The worm of a valve gearbox turns a ductile-iron sector of 38 teeth, module 1.75, whose axis is 47 mm away and whose teeth are 3.35 mm thick at the pitch line; 180 Nm on the sector means 5.4 kN of end thrust, and the sector must not be able to drive it backwards. It sits on a 15 mm shaft that brings up to 20 Nm, in a pocket 52 mm long, between two thrust bearings of 15 × 28 × 4 mm with thin washers, and runs in grease. Plan for 3,000 a year.

Holding the load calls for a small lead angle. A single thread on a 27.5 mm pitch diameter gives 3.6°, against a friction angle of about 7° in grease.

The partner's teeth are thick and of softer iron, so this thread is thin, about 1.9 mm at the pitch line with 0.25 mm of backlash, and must be hard. The worm is turned from 16MnCr5, its thread case hardened, its bore and ends ground.

Two bearings leave 44 mm of the pocket; the worm is 43.8 mm long and floats by 0.2 mm. The thread takes the middle 22 mm. At each end a 28 mm collar, 2.5 mm thick, backs the whole thrust washer, which would otherwise flex.

Between thread and collar is a 22.5 mm neck. A 5 mm cross pin goes through it, 15.2 mm from the middle, clear of the thread. At 20 Nm the pin sees 1.33 kN at each side, or 68 MPa.

CAD program (FreeCAD, mm):

```python
"""Worm."""

from math import asin, cos, pi, radians, tan

import FreeCAD as App
import Part
from FreeCAD import Vector

STROKE, AJAR, WHEEL_TURN = 90, 9, -9
POCKET_L = 52
MODULE = 1.75
TEETH = 38
PRESSURE_ANGLE = 20
BACKLASH = 0.25
WORM_PD = 27.5
THICKER = 0.6  # the iron teeth are thicker than standard, and the hard worm's thread thinner
THREAD_L, WORM_NECK_D, WORM_FILLET, WORM_PIN_X, WORM_COLLAR, WORM_FLOAT = 22, 22.5, 1, 15.2, 2.5, 0.2
THRUST_D = 28
THRUST_T = 4
INPUT_D = 15
PIN_D = 5
LEAD_ANGLE = asin(MODULE / WORM_PD)  # 3.6 degrees, so the worm locks itself
LEAD = pi * MODULE / cos(LEAD_ANGLE)
WORM_D, WORM_ROOT_D, WORM_L = WORM_PD + 2 * MODULE, WORM_PD - 2.5 * MODULE, POCKET_L - 2 * THRUST_T - WORM_FLOAT
GAP_ROOT = round(LEAD / 2 + THICKER + BACKLASH - 2.5 * MODULE * tan(radians(PRESSURE_ANGLE)), 1)
GAP_Z = LEAD * (((STROKE / 2 - AJAR) * TEETH + 90 + WHEEL_TURN) / 360 % 1)  # where the worm's groove crosses its +x side


def mirrored(half):
    """A section that is symmetric about y = 0, from its upper half."""
    return [*half, *((x, -y) for x, y in reversed(half))]


turns = 5
flare = 2.5 * MODULE * tan(radians(PRESSURE_ANGLE))
groove_section = mirrored([(WORM_ROOT_D / 2 + 2.5 * MODULE, GAP_ROOT / 2 + flare), (WORM_ROOT_D / 2, GAP_ROOT / 2)])
groove_wire = Part.makePolygon([Vector(x, 0, z) for x, z in groove_section + groove_section[:1]])
helix = Part.Wire(Part.makeLongHelix(LEAD, turns * LEAD, WORM_PD / 2, 0).Edges)
groove = helix.makePipeShell([groove_wire], True, True)
groove = groove.rotated(Vector(0, 0, 0), Vector(0, 0, 1), 180)

section = mirrored([
    (INPUT_D / 2, WORM_L / 2),
    (THRUST_D / 2, WORM_L / 2),  # collars back the thin thrust washers
    (THRUST_D / 2, WORM_L / 2 - WORM_COLLAR),
    (WORM_NECK_D / 2, WORM_L / 2 - WORM_COLLAR),
    (WORM_NECK_D / 2, THREAD_L / 2),
    (WORM_D / 2 - MODULE, THREAD_L / 2),
    (WORM_D / 2, THREAD_L / 2 - MODULE),
])
profile = Part.Face(Part.makePolygon([Vector(0, y, z) for y, z in section + section[:1]]))
worm = profile.revolve(Vector(0, 0, 0), Vector(0, 0, 1), 360)
neck_ends = [
    edge for edge in worm.Edges
    if isinstance(edge.Curve, Part.Circle) and abs(edge.Curve.Radius - WORM_NECK_D / 2) < 1e-6
]  # the ends of the necks
worm = worm.makeFillet(WORM_FILLET, neck_ends)
worm = worm.cut(groove.translated(Vector(0, 0, GAP_Z - turns / 2 * LEAD)))

pin_hole = Part.makeCylinder(PIN_D / 2, 2 * WORM_D, Vector(-WORM_D, 0, WORM_PIN_X), Vector(1, 0, 0))
result = worm.cut(pin_hole)
Part.show(result)
```
